Copper coils must be kept off the stator iron of a small 36 V motor, and their ends kept in place while a needle winds them. One piece goes in from each end of the iron, so 40,000 a year.

The iron is 35.5 mm long. From its axis, six slots run between radii 17.4 and 24.6 mm, with 1.4 mm corners. The poles between them are 8 mm wide with parallel sides, centred at 30°, 90° and so on. Each slot opens to the bore through a 2.1 mm mouth midway between poles.

Each pole takes 22 turns of wire 0.96 mm thick over its enamel, building up 4.4 mm. Beyond the iron's end face there is a ring of room from radius 16.3 to 24.6 mm, 6.0 mm deep at its shallowest. It widens to radius 25.1 mm at the face. The motor may reach 110 °C.

Glass-filled PA6 stands the heat and fills thin walls, so this is one moulding with six slot liners hanging from a ring.

The liners reach 17.5 mm into the slots. Two pieces leave 0.5 mm between their tips, so they never meet before both rings seat. The wire bridges that gap about 1 mm off the steel. Liner walls taper from about 1.1 to 0.8 mm, with 0.55° draft on both faces, so the same mould half forms and releases inside and outside.

The ring over the poles is 0.8 mm thick. Inner and outer guards rise another 4.5 mm, just above the 4.4 mm coil, and stop the turns from sliding towards rotor or casing. The piece spans radii 17.2 to 24.8 mm at the ring and leans in towards its top, as the room does.

A 2.6 mm way through guard and liner at each slot mouth lets the needle in.

The part in FreeCAD (millimetres):

```python
"""Coil insulator. z = 0 lies on the stack; the liners reach down into the slots, the guards stand round the coil ends."""

import math

import FreeCAD as App
import Part
from FreeCAD import Vector

POLES = 6
FIRST_POLE = 30
POLE_W = 8.0
SHOE_R = 17.4
YOKE_R = 24.6
SLOT_CORNER = 1.4
LINER_L, LINER_PLAY, LINER_ROOT, LINER_DRAFT, LINER_MOUTH = 17.5, 0.05, 1.2, 0.55, 2.6
CHEEK_T = 0.8
CHEEK_LAP = 0.2
GUARD_H = 4.5

Z_AXIS = Vector(0, 0, 1)


def half_section(*points):
    """A profile of (radius, z) points, to be revolved about z."""
    corners = [Vector(r, 0, z) for r, z in points]
    return Part.Face(Part.makePolygon(corners + corners[:1]))


def round_poles(shape):
    """The shape repeated in each gap between the poles."""
    return [shape.rotated(Vector(), Z_AXIS, FIRST_POLE + (i + 0.5) * 360 / POLES) for i in range(POLES)]


def slot_outline(inset, z):
    """One winding slot, centred on the x axis at height z, its walls moved in by inset."""
    half_pitch = math.radians(180 / POLES)
    along = Vector(math.cos(half_pitch), math.sin(half_pitch), 0)
    across = Vector(math.sin(half_pitch), -math.cos(half_pitch), 0)
    corner = SLOT_CORNER - inset
    offset = POLE_W / 2 + SLOT_CORNER
    inner_r, outer_r = SHOE_R + inset, YOKE_R - inset

    def rounded_corner(centre_r, wall_r):
        """Start on the round wall, middle, and end on the straight wall."""
        centre = along * math.sqrt(centre_r**2 - offset**2) + across * offset
        on_round = centre * (wall_r / centre_r)
        on_side = centre - across * corner
        bisector = (on_round - centre) + (on_side - centre)
        middle = centre + bisector * (corner / bisector.Length)
        return on_round, middle, on_side

    def other_side(points):
        return [Vector(p.x, -p.y, p.z) for p in points]

    a, b, c = rounded_corner(SHOE_R + SLOT_CORNER, inner_r)
    f, e, d = rounded_corner(YOKE_R - SLOT_CORNER, outer_r)
    a2, b2, c2, d2, e2, f2 = other_side((a, b, c, d, e, f))
    curves = [
        Part.Arc(a2, Vector(inner_r, 0, 0), a),
        Part.Arc(a, b, c),
        Part.LineSegment(c, d),
        Part.Arc(d, e, f),
        Part.Arc(f, Vector(outer_r, 0, 0), f2),
        Part.Arc(f2, e2, d2),
        Part.LineSegment(d2, c2),
        Part.Arc(c2, b2, a2),
    ]
    return Part.Wire([curve.toShape() for curve in curves]).translated(Vector(0, 0, z))


def way_outline(grow, z):
    """A rectangle across the inner wall of the slot on the x axis, its sides moved out by grow."""
    x, dx, dy = SHOE_R + 0.5, 3 / 2 + grow, LINER_MOUTH / 2 + grow
    corners = [Vector(x - dx, -dy, z), Vector(x + dx, -dy, z), Vector(x + dx, dy, z), Vector(x - dx, dy, z)]
    return Part.makePolygon(corners + corners[:1])


def drafted(inset, z, height, angle):
    """The slots raised by height from z, their walls leaning in by angle."""
    lean = abs(height) * math.tan(math.radians(angle))
    return round_poles(Part.makeLoft([slot_outline(inset, z), slot_outline(inset + lean, z + height)], True, True))


def needle_ways(height, angle):
    """The ways raised by height from the cheek, their walls leaning out by angle."""
    lean = abs(height) * math.tan(math.radians(angle))
    return round_poles(Part.makeLoft([way_outline(0, CHEEK_T), way_outline(lean, CHEEK_T + height)], True, True))


inner, outer, top = SHOE_R - CHEEK_LAP, YOKE_R + CHEEK_LAP, CHEEK_T + GUARD_H
insulator = half_section(
    (inner + 0.05, 0), (outer - 0.05, 0), (outer, CHEEK_T), (outer - 0.3, top),
    (YOKE_R - LINER_ROOT + 0.2, top), (YOKE_R - LINER_ROOT + 0.1, CHEEK_T),
    (SHOE_R + LINER_ROOT - 0.1, CHEEK_T), (SHOE_R + LINER_ROOT - 0.2, top),
    (inner + 0.3, top), (inner, CHEEK_T),
).revolve(Vector(), Z_AXIS, 360)
insulator = insulator.multiFuse(drafted(LINER_PLAY, 0, -LINER_L, LINER_DRAFT)).removeSplitter()
insulator = insulator.cut(drafted(LINER_ROOT, CHEEK_T, -CHEEK_T - LINER_L, -LINER_DRAFT))
# a way for the winding needle into each slot
insulator = insulator.cut(needle_ways(GUARD_H, 1))
insulator = insulator.cut(needle_ways(-CHEEK_T - LINER_L, LINER_DRAFT))

result = insulator
Part.show(result)
```
